- Joins the neutral terminals of two switches side by side, so that either can feed the load: 160 A all day, 4 kA for a short time.
- Datum: the contacts' top faces and the two M8 clamping screws, 108 mm apart. Outward is away from the switch.
- Each end lies on a contact. A wall begins 8.2 behind the screw; outward, the way out narrows to 14.5 wide, and the lid closes it from 4.3 up.
- Insulating barriers between the poles end 22.5 outward, and a rib of the cover begins at 31.5. The cover's ceiling is 24.5 up.
- Three live conductors, 4 high, run outward between the two screws, 26 apart. Air gaps of 5.5 are needed for a 6 kV impulse.
- In a fault of 6 kA peak, a parallel bar 10 away pushes with 2 x 10⁻⁷ x 6,000² / 0.01 x 0.108 = 78 N.
- One per switch, 3,000 a year.

The link has to step over three live conductors in little depth. I cut a flat U from 4 mm copper and bend both its legs once, so the current meets no joint. Laser and brake suit 3,000 a year. The link is tinned for its contacts and insulated.

Legs and bar are 14 x 4 mm: 160 / 56 = 2.9 A/mm². The legs pass the way out, 14.5 wide and 4.3 high, and reach 6.75 behind the screws, so each screw stands fully on copper.

The bar stands on edge, from 10 to 24 above the contacts. That leaves 6 mm of air over the conductors below and 0.5 under the cover. It lies from 25.25 to 29.25 outward, between barriers and rib. The bend, with an inside radius of 4, ends at a height of 8, below the bar, so only the legs are bent.

In a fault the bar bends across its 4 mm: 78 x 94 / 8 = 917 N mm, over 14 x 4² / 6 = 37 mm³, gives 25 MPa.

CAD program (OpenSCAD, mm):

```openscad
// Bridging link N. The origin lies on the contacts' top faces, midway between the two
// screws and 6.75 behind them, at the tips of the legs; Y points outward, Z up.

$fn = 96;

LEFT = -166;
SPLIT = 50;
BODY_W = (SPLIT - LEFT) / 2;
BAR_W = 14;  // fixed contacts and bridging links
BAR_T = 4;
BRIDGING_FOOT = 45;
BRIDGING_FIRST = 77;
BRIDGING_STEP = 10;
BRIDGING_OUT = 24;

// From the tips of a link's legs to the middle of its bar.
function bridging_reach(pole) =
    BRIDGING_FIRST + pole * BRIDGING_STEP + BAR_T / 2 - BRIDGING_FOOT;

function arc(centre, r, start, end, steps = $fn / 4) =
    [for (i = [0 : steps])
        let (a = start + (end - start) * i / steps)
        centre + r * [cos(a), sin(a)]];

module rounded_rect(w, h, r) {
    offset(r = r) square([w - 2 * r, h - 2 * r], center = true);
}

// The section of a strip of thickness t, bent square with the inside radius r.
module folded(reach, height, t, r) {
    centre = [reach - t / 2 - r, t + r];
    polygon(concat(
        [[0, 0]],
        arc(centre, r + t, -90, 0),
        [[reach + t / 2, height], [reach - t / 2, height]],
        arc(centre, r, 0, -90),
        [[0, t]]
    ));
}

pole = 0;

bar = bridging_reach(pole);

difference() {
    rotate([90, 0, 90])
        linear_extrude(height = BODY_W + BAR_W, center = true)
            folded(bar, BRIDGING_OUT, BAR_T, BAR_T);

    // The gap between the legs, below the bar.
    rotate([90, 0, 0])
        translate([0, 0, -bar - BAR_T])
            linear_extrude(height = bar + BAR_T + 1)
                rounded_rect(BODY_W - BAR_W, 2 * (BRIDGING_OUT - BAR_W), 2);
}
```
